Two feet a year carry the uprights of an indoor charging stand and tie them to a concrete floor. Each upright is a 40 mm square profile that stands on top of the foot, with an M8 thread in its lower end and a corner bracket in front, whose M6 slot nut sits 44 mm ahead of the upright's centre line. People and cables push or pull the charging plug with up to 100 N, forwards or backwards, 1,014 mm above the floor, and the two feet share that load equally.

Each foot has to resist 50 × 1.014 = 51 N·m. The stand's own weight can't be relied on for that, so the foot is anchored near both ends.

I cut 420 mm of 40 mm slotted 6063-T6 profile, with the upright 80 mm from the rear. The anchor holes are 30 mm from each end. Whichever way the plug is pulled, the far anchor works on a lever of 390 mm to the opposite end and sees only 51 / 0.39 = 130 N.

The upright's screw comes from below. Its hole is opened through the 4 mm slot lips, so the head seats on the slot's floor and ends 4 mm above the ground. The anchors' heads sink into the top slot in the same way. That slot also takes the bracket's nut, which needs no hole and can slide to fit. Sawing and three drilled holes finish the part.

CAD program (build123d, mm):

```python
"""Stand skid. Anchored to the floor against the push and pull on the charging plug. Z runs forward from its rear end, Y up; the floor lies at Y = -20 and the upright's centre line at Z = 80."""

from build123d import *

CUT = Mode.SUBTRACT
Y = Vector(0, 1, 0)
CLEAR = {3: 3.4, 4: 4.5, 5: 5.5, 6: 6.6, 8: 9}
COUNTERBORE = {3: 6.2, 4: 7.8, 5: 9.5, 6: 11, 8: 14}
GRID = 40
SKID_L = 420
SKID_REAR = 80
SKID_ANCHOR = 30  # from each end
SLOT_FLOOR = 8
GRID_LIP = 4


def facing(point, way):
    """The place at a point whose Z axis looks along way."""
    return Plane(origin=point, z_dir=way).location


def bosses(d, points, way, length, mode=Mode.ADD):
    with Locations(*[facing(p, way) for p in points]):
        Cylinder(d / 2, length, align=(Align.CENTER, Align.CENTER, Align.MIN), mode=mode)


def holes(d, points, way, depth, lead=0):
    """Holes from the points along way; tapped ones have their major diameter."""
    bosses(d, points, way, depth, CUT)
    if lead:
        with Locations(*[facing(p, way) for p in points]):
            Cone(d / 2 + lead, d / 2, lead, align=(Align.CENTER, Align.CENTER, Align.MIN), mode=CUT)


def counterbores(size, points, way, depth, sunk):
    holes(CLEAR[size], points, way, depth)
    holes(COUNTERBORE[size], points, way, sunk)


def slab(width, height, z0, z1, corner=0, radius=0, at=(0, 0), plane=Plane.XY, mode=Mode.ADD):
    """A rectangle with chamfered or rounded corners, extruded from z0 to z1 off its plane."""
    with BuildSketch(plane.offset(z0), mode=Mode.PRIVATE) as outline:
        with Locations(at):
            Rectangle(width, height)
        if corner:
            chamfer(outline.vertices(), corner)
        if radius:
            fillet(outline.vertices(), radius)
    extrude(outline.sketch, z1 - z0, dir=plane.z_dir, mode=mode)


def slotted_bar(length, cells=(0,)):
    """Slot 8 profile on the 40 mm grid; cells: where its cores lie along Y."""
    with BuildPart() as bar:
        slab(GRID, GRID * len(cells), 0, length, radius=4)
        faces = [Pos(0, y) * Rot(0, 0, a) for y in cells for a in (0, 180)] + [Pos(0, cells[0]) * Rot(0, 0, -90), Pos(0, cells[-1]) * Rot(0, 0, 90)]
        side = [(GRID / 2, 4.1), (GRID / 2 - GRID_LIP, 4.1), (GRID / 2 - GRID_LIP, 10), (11.5, 10), (SLOT_FLOOR, 6.6)]
        with BuildSketch():
            with Locations(*faces):
                Polygon(*side, *[(x, -y) for x, y in reversed(side)], align=None)
            with Locations(*[(0, y) for y in cells]):
                Circle(3.4)
            with GridLocations(30, GRID * len(cells) - 10, 2, 2):
                RectangleRounded(5.5, 5.5, 1.5)
            if len(cells) > 1:
                RectangleRounded(34, 15, 2)
        extrude(amount=length, mode=CUT)
    return bar.part


with BuildPart() as skid:
    add(slotted_bar(SKID_L))
    counterbores(8, [(0, -GRID / 2, SKID_REAR)], Y, GRID, GRID_LIP)
    counterbores(8, [(0, GRID / 2, z) for z in (SKID_ANCHOR, SKID_L - SKID_ANCHOR)], -Y, GRID, GRID_LIP)  # M8 floor anchors

result = skid.part
```
